At a quadcopter's tail, one piece joins two side plates, holds the XT60 socket upright and steadies the video antenna's stem. From the socket's axis and underside: the socket is 15.5 x 8.1 mm and 16 mm high, and the battery's half enters from above with a nose 7.5 mm long. The side plates' inner faces are at x ±20.5, with slots of 3.8 x 1.7 mm 2.5 mm forward and 8.4 mm up, and 2 mm screws 2 mm forward and 12 mm up. A retaining plate is screwed on from below at x ±12.4, 1 mm forward, level with the socket's underside. The 3.5 mm stem, leaning aft 2.5 degrees, stands 13.2 mm aft at 9.6 mm up; it swings in from +x and must stay by itself. Unplugging pulls up with about 50 N. Yearly need: 5,000.

Three jobs in one small piece, one of them a snap, point to a moulding. Glass-filled nylon is stiff enough for the plug's pull and still lets thin fingers flex.

- The socket's pocket ends in a lip that overlaps it by 0.6 mm. The lip lies between the two plug halves, so it is only 0.6 mm thick and leaves 6.9 mm of engagement. Sheared along some 40 mm, it sees 50 / (40 x 0.6) = 2 MPa.
- Lugs in the side plates' slots share that pull with the screws.
- Two posts reach down to the retaining plate.
- The stem's slot opens to +x. Two fingers hang from the roof, with barbs 2.9 mm apart. Each bends 0.3 mm as the stem passes, a strain of about 1.5 x 1.2 x 0.3 / 5.5² = 1.8 %. Repeated snapping is to be tested.
- The slot narrows from 4.7 mm to 3.8 mm downward, so the mould's faces part without rubbing.

CAD program (build123d, mm):

```python
"""Tail clamp, in the craft's frame: z is up, +y aft and +x left. The socket's axis stands at x 0, y 58, and its underside at z 71.4."""

import math
from build123d import *

SHEET = 1.5
SIDE_X = 20.5
DRAFT = 0.7
SHUT_OFF = 3  # the lean of the flanks of notches and slots, where the mould's halves shut on each other
PILOT = 1.6
TAB_SLOT = 1.7
CLAMP_SCREW = (56, 83.4)
CLAMP_TAB = (55.5, 79.8)
LUG_L = 3.5
BOSS_D = 4.4
SLIT = 1
XT60_Y = 58
XT60_Z = 71.4
XT60_W = 15.5
XT60_T = 8.1
XT60_H = 16
CLAMP_LIP = 0.6
CLAMP_ROOF = 1.5
CLAMP_LOW, CLAMP_WING, CLAMP_TOP, CLAMP_POST = 79, 86, XT60_Z + XT60_H + CLAMP_LIP, (12.4, 57)
CLAMP_WINGS = [(SIDE_X, 52.3), (SIDE_X, 59.3), (10.5, 61.5, 7), (9.3, 73.5, 5), (5, 79.5, 4)]
CLAMP_CROWN = [(10.3, 52.4, 1), (10.3, 63, 5), (9, 73.4, 5), (4.9, 79.2, 4)]
CLAMP_FLAT = [(8.7, 53.1, 1), (8.7, 62.9, 3.4), (7.47, 72.8, 3.4), (4.07, 77.6, 2.4)]
SMA_Z = 31
MAST_Y = 69
MAST_LEAN = 2.5
MAST_SLOT = 4.7
THROAT, FINGER_FROM, FINGER_TO, FINGER_T, BARB_H = 2.9, 0.5, 5, 1.1, 2  # two fingers under the clamp's roof snap behind the stem
MAST = Pos(0, MAST_Y, SMA_Z) * Rot(-MAST_LEAN, 0, 0)


def pair(*points):
    """Each point and its mirror image in x."""
    return [(side * p[0], *p[1:]) for p in points for side in (1, -1)]


def whole(half):
    """A full outline from its half on +x."""
    return [*half, *((-p[0], *p[1:]) for p in reversed(half))]


def outline(corners, plane=Plane.XY):
    """A sketch through corners (x, y) or (x, y, radius)."""
    clockwise = sum(a[0] * b[1] - a[1] * b[0] for a, b in zip(corners, [*corners[1:], corners[0]])) < 0
    corners = corners[::-1] if clockwise else corners
    points, runs = [Vector(*c[:2]) for c in corners], []
    for k, (p, corner) in enumerate(zip(points, corners)):
        a, b = (points[k - 1] - p).normalized(), (points[(k + 1) % len(points)] - p).normalized()
        half, r = math.acos(max(-1, min(1, a.dot(b)))) / 2, corner[2] if len(corner) > 2 else 0
        runs.append((p + a * r / math.tan(half), p + (a + b).normalized() * r * (1 / math.sin(half) - 1), p + b * r / math.tan(half)) if r else (p,))
    with BuildSketch(plane) as sketch:
        with BuildLine():
            for run, following in zip(runs, runs[1:] + runs[:1]):
                if len(run) == 3:
                    ThreePointArc(*run)
                if (following[0] - run[-1]).length > 1e-5:
                    Line(run[-1], following[0])
        make_face()
    return sketch.sketch


def discs(points, d, plane=Plane.XY):
    with BuildSketch(plane) as sketch:
        with Locations(*points):
            Circle(d / 2)
    return sketch.sketch


def stadium(length, width, at=(0, 0), angle=0, plane=Plane.XY):
    with BuildSketch(plane) as sketch:
        with Locations(at):
            SlotOverall(length, width, rotation=angle)
    return sketch.sketch


def level(z):
    return Plane.XY.offset(z)


def beside(x):
    """The plane of y and z at x; it faces +x."""
    return Plane.YZ.offset(x)


def at(place, x=0, y=0, z=0):
    """A point of a placed frame, in the craft's frame."""
    return tuple(round(v, 4) for v in (place * Pos(x, y, z)).position)


def xt60_face(less, plane):
    """The keyed outline of an XT60 plug."""
    x, y, key = XT60_W / 2 - less, XT60_T / 2 - less, 2.2 - less / 2
    return outline([(-x, -y), (x - key, -y), (x, key - y), (x, y - key), (x - key, y), (-x, y)], plane)


MAST_CLAMP_Y = at(MAST, z=CLAMP_LOW + BARB_H - SMA_Z)[1]


def mast_room():
    """The slot through which the stem swings in from the left."""
    with BuildPart() as part:
        extrude(stadium(20 + MAST_SLOT, MAST_SLOT, (10, MAST_CLAMP_Y), 0, level(CLAMP_TOP)), CLAMP_LOW - CLAMP_TOP, taper=SHUT_OFF)
    return part.part


plug, roof, flank = Plane((0, XT60_Y, CLAMP_LOW)), CLAMP_TOP - CLAMP_ROOF, MAST_SLOT / 2 + FINGER_T
with BuildPart() as part:
    extrude(outline(whole(CLAMP_WINGS), level(CLAMP_LOW)), CLAMP_WING - CLAMP_LOW, taper=DRAFT)
    loft([outline(whole(CLAMP_CROWN), level(CLAMP_WING)), outline(whole(CLAMP_FLAT), level(CLAMP_TOP))], ruled=True)
    extrude(outline(whole([(7.8, 63.8, 1), (7.4, 73, 3), (4, 77.6, 3)]), level(CLAMP_LOW)), roof - CLAMP_LOW, taper=2, mode=Mode.SUBTRACT)
    for corners in ([(-flank, -flank, 2.6), (FINGER_FROM - SLIT, -flank), (FINGER_FROM - SLIT, flank), (-flank, flank, 2.6)],
                    [(FINGER_FROM, -flank), (FINGER_TO, -flank), (FINGER_TO, flank), (FINGER_FROM, flank)]):  # the stem's seat, and the fingers
        extrude(outline(corners, Plane((0, MAST_CLAMP_Y, roof))), CLAMP_LOW - roof, taper=DRAFT)
    add(mast_room(), mode=Mode.SUBTRACT)
    for side in (1, -1):
        barb = [(FINGER_FROM + 0.1, MAST_SLOT / 2 - 0.1), (1.2, THROAT / 2), (1.8, THROAT / 2), (FINGER_TO - 0.2, MAST_SLOT / 2 - 0.25), (FINGER_TO - 0.2, MAST_SLOT / 2 - 0.1)]
        extrude(outline([(x, side * y) for x, y in barb], Plane((0, MAST_CLAMP_Y, CLAMP_LOW))), BARB_H)
    extrude(discs(pair(CLAMP_POST), BOSS_D + 0.2, level(CLAMP_LOW)), XT60_Z - CLAMP_LOW, taper=DRAFT)
    extrude(discs(pair(CLAMP_POST), PILOT + 0.06, level(XT60_Z)), CLAMP_WING - XT60_Z - 2, taper=0.55, mode=Mode.SUBTRACT)  # they also core the wings
    extrude(xt60_face(-0.25, plug), XT60_Z + XT60_H - CLAMP_LOW, taper=DRAFT, mode=Mode.SUBTRACT)
    extrude(xt60_face(0.6, plug), CLAMP_TOP - CLAMP_LOW, mode=Mode.SUBTRACT)
    extrude(xt60_face(0.35, plug.offset(CLAMP_TOP - CLAMP_LOW)), -0.25, taper=45, mode=Mode.SUBTRACT)  # the lip leads the plug in
    extrude(stadium(LUG_L, TAB_SLOT - 0.2, CLAMP_TAB, 0, beside(SIDE_X - 1)), SHEET + 0.9)
    extrude(stadium(LUG_L, TAB_SLOT - 0.2, CLAMP_TAB, 0, beside(1 - SIDE_X)), -SHEET - 0.9)
    for side in (1, -1):
        extrude(discs([CLAMP_SCREW], PILOT, beside(side * SIDE_X)), -side * 5.4, mode=Mode.SUBTRACT)

result = part.part
```
